Please design the rear wall of a small servo's gear frame. Take (across, up) in mm from the centre of the frame.

It holds the outer ring of a 22 mm ball bearing at (10, -13), which carries up to 316 N and must float along the shaft. Four posts with 6 mm spigots, 2.6 long, meet it at (23.4, 17.4), (-14, -41), (-41, 4) and (41, -4); the first two locate it.

A 32 mm gearmotor passes through at (-0.3, 15.2) and swings 2.4 mm almost straight up. A solenoid sits on the rear face at (-23, -16), with a 12 mm pilot and two M3 threads at 14 mm radius, at 130° and 310°. It gives off 9 W, and must slide 1.6 mm along a line at 86° to set the gears' play. The cover's supports take M4 threads at (38, 22), (33, -18) and (-26, 17.5).

All this goes inside a cover that is octagonal within: 96.5 mm across its upright and level sides, its slanted sides 50.4 mm from the centre. Yearly need: 500.

The cover sets the outline: an octagon 94 mm across, which leaves about 1.3 mm all round. I take 3.2 mm 6061, because the solenoid's 9 W must spread through the plate to the posts. A laser cuts the outline and slots; the mill then finishes bearing seat and post holes in one set-up.

The bearing seat is 22.01 mm, so the ring can slide. Two post holes are 6.0 mm and locate, and two are 6.2 mm. The gearmotor gets a slot 33 mm wide with 2.4 mm of travel, which is 0.5 mm of room each side. Solenoid pilot and screws get parallel slots of 12.2 and 3.4 mm with 1.6 mm of travel, so the solenoid slides without turning.

The price of this tight layout is a bridge of 2.5 mm between bearing seat and motor slot (30 - 16.5 - 11). It's the weak spot, and should be watched under the bearing's 316 N.

The part in FreeCAD (millimetres):

```python
"""Rear plate."""

import math

import FreeCAD as App
import Part
from FreeCAD import Vector


def rotated(point, angle):
    return App.Rotation(Vector(0, 0, 1), angle).multVec(point)


def polar(radius, angle):
    return rotated(Vector(radius, 0, 0), angle)


def heading(start, end):
    return math.degrees(math.atan2(end.y - start.y, end.x - start.x))


LEAD_IN = 0.4  # chamfer of bores and shaft ends
M3_CLEAR = 3.4
M4_CLOSE = 4.3
PLATE_T = 3.2
OUTPUT_AT = Vector(10, -13, 0)
MODULE = 0.8
PINION_TEETH, GEAR_TEETH = 15, 60
MESH_ANGLE = 110  # from the output shaft toward the motor
CENTRES = MODULE * (PINION_TEETH + GEAR_TEETH) / 2
MOTOR_AT = OUTPUT_AT + polar(CENTRES, MESH_ANGLE)
SOLENOID_AT = Vector(-23, -16, 0)
SOLENOID_PILOT_HOLE = 12.2
SOLENOID_PCD, SOLENOID_SCREW_ANGLES = 28, (130, 310)  # two M3, clear of link and gear
PIVOT_OFFSET = 23  # from the gears' pitch point, along their common tangent, to the pivot of the motor's arm
PIVOT_AT = OUTPUT_AT + polar(MODULE * GEAR_TEETH / 2, MESH_ANGLE) + polar(PIVOT_OFFSET, MESH_ANGLE - 90)
ARM_ANGLE = heading(PIVOT_AT, MOTOR_AT)
ARM_LINK = Vector(47, 0, 0)
ARM_LIFT, ARM_SWING = 2.4, 5.8  # of the pinion when released, and in degrees: the tooth tips then clear by 0.7
LIFT_ANGLE = ARM_ANGLE - 90 - ARM_SWING / 2


def on_arm(point):
    return PIVOT_AT + rotated(point, ARM_ANGLE)


CRANK_R = 13
LINK_L = 41.7
LINK_TOP = on_arm(ARM_LINK)
LINK_SPAN = (LINK_TOP - SOLENOID_AT).Length
CRANK_ANGLE = heading(SOLENOID_AT, LINK_TOP) + math.degrees(math.acos((LINK_SPAN**2 + CRANK_R**2 - LINK_L**2) / (2 * LINK_SPAN * CRANK_R)))
LINK_FOOT = SOLENOID_AT + polar(CRANK_R, CRANK_ANGLE)
SPIGOT_D = 6
SPIGOT_FREE_HOLE = 6.2
DOWEL_POSTS = [PIVOT_AT, Vector(-14, -41, 0)]
FREE_POSTS = [Vector(-41, 4, 0), Vector(41, -4, 0)]
REAR_HALF, REAR_FLAT = 47, 22.5
REAR_OUTLINE = [(-REAR_HALF, -REAR_FLAT, 5), (-REAR_FLAT, -REAR_HALF, 5), (REAR_FLAT, -REAR_HALF, 5), (REAR_HALF, -REAR_FLAT, 5),
                (REAR_HALF, REAR_FLAT, 5), (REAR_FLAT, REAR_HALF, 5), (-REAR_FLAT, REAR_HALF, 5), (-REAR_HALF, REAR_FLAT, 5)]
MOTOR_SLOT_W = 33
TUBE_AT = MOTOR_AT + polar(ARM_LIFT / 2, LIFT_ANGLE)
SLOT_TRAVEL, SLOT_ANGLE = 1.6, heading(LINK_FOOT, LINK_TOP)
SOLENOID_SCREWS = [SOLENOID_AT + polar(SOLENOID_PCD / 2, angle) for angle in SOLENOID_SCREW_ANGLES]
BEARING_D = 22
REAR_SEAT_D = BEARING_D + 0.01
POST_BORES = [(DOWEL_POSTS, SPIGOT_D), (FREE_POSTS, SPIGOT_FREE_HOLE)]  # in line through both plates
SHORT_STANDOFFS_AT, LONG_STANDOFF_AT = [Vector(38, 22, 0), Vector(33, -18, 0)], Vector(-26, 17.5, 0)
STANDOFFS_AT = [*SHORT_STANDOFFS_AT, LONG_STANDOFF_AT]


def rounded_polygon(corners):
    """A face through (x, y, radius) corners."""
    points = [Vector(x, y, 0) for x, y, radius in corners]
    arcs = []
    for i, (x, y, radius) in enumerate(corners):
        corner = points[i]
        back = (points[i - 1] - corner).normalize()
        ahead = (points[(i + 1) % len(points)] - corner).normalize()
        inward = (back + ahead).normalize()
        half = back.getAngle(ahead) / 2
        setback = radius / math.tan(half)
        middle = corner + inward * (radius / math.sin(half) - radius)
        arcs.append(Part.Arc(corner + back * setback, middle, corner + ahead * setback).toShape())
    edges = []
    for i, arc in enumerate(arcs):
        following = arcs[(i + 1) % len(arcs)]
        edges += [arc, Part.LineSegment(arc.Vertexes[-1].Point, following.Vertexes[0].Point).toShape()]
    return Part.Face(Part.Wire(edges))


def slot(at, travel, width, angle):
    """A slot through the plate, with its end centres travel apart."""
    start, end = at - polar(travel / 2, angle), at + polar(travel / 2, angle)
    side, tip = polar(width / 2, angle + 90), polar(width / 2, angle)
    edges = [
        Part.LineSegment(start + side, end + side).toShape(),
        Part.Arc(end + side, end + tip, end - side).toShape(),
        Part.LineSegment(end - side, start - side).toShape(),
        Part.Arc(start - side, start - tip, start + side).toShape(),
    ]
    return Part.Face(Part.Wire(edges)).extrude(Vector(0, 0, PLATE_T))


plate = rounded_polygon(REAR_OUTLINE).extrude(Vector(0, 0, PLATE_T))

cuts = [slot(TUBE_AT, ARM_LIFT, MOTOR_SLOT_W, LIFT_ANGLE)]
cuts += [slot(at, SLOT_TRAVEL, M3_CLEAR, SLOT_ANGLE) for at in SOLENOID_SCREWS]
cuts += [Part.makeCylinder(M4_CLOSE / 2, PLATE_T, at) for at in STANDOFFS_AT]
cuts.append(slot(SOLENOID_AT, SLOT_TRAVEL, SOLENOID_PILOT_HOLE, SLOT_ANGLE))
for centres, d in [([OUTPUT_AT], REAR_SEAT_D), *POST_BORES]:
    for at in centres:
        cuts.append(Part.makeCylinder(d / 2, PLATE_T, at))
        cuts.append(Part.makeCone(d / 2 + LEAD_IN, d / 2, LEAD_IN, at))
for tool in cuts:
    plate = plate.cut(tool)

result = plate
Part.show(result)
```
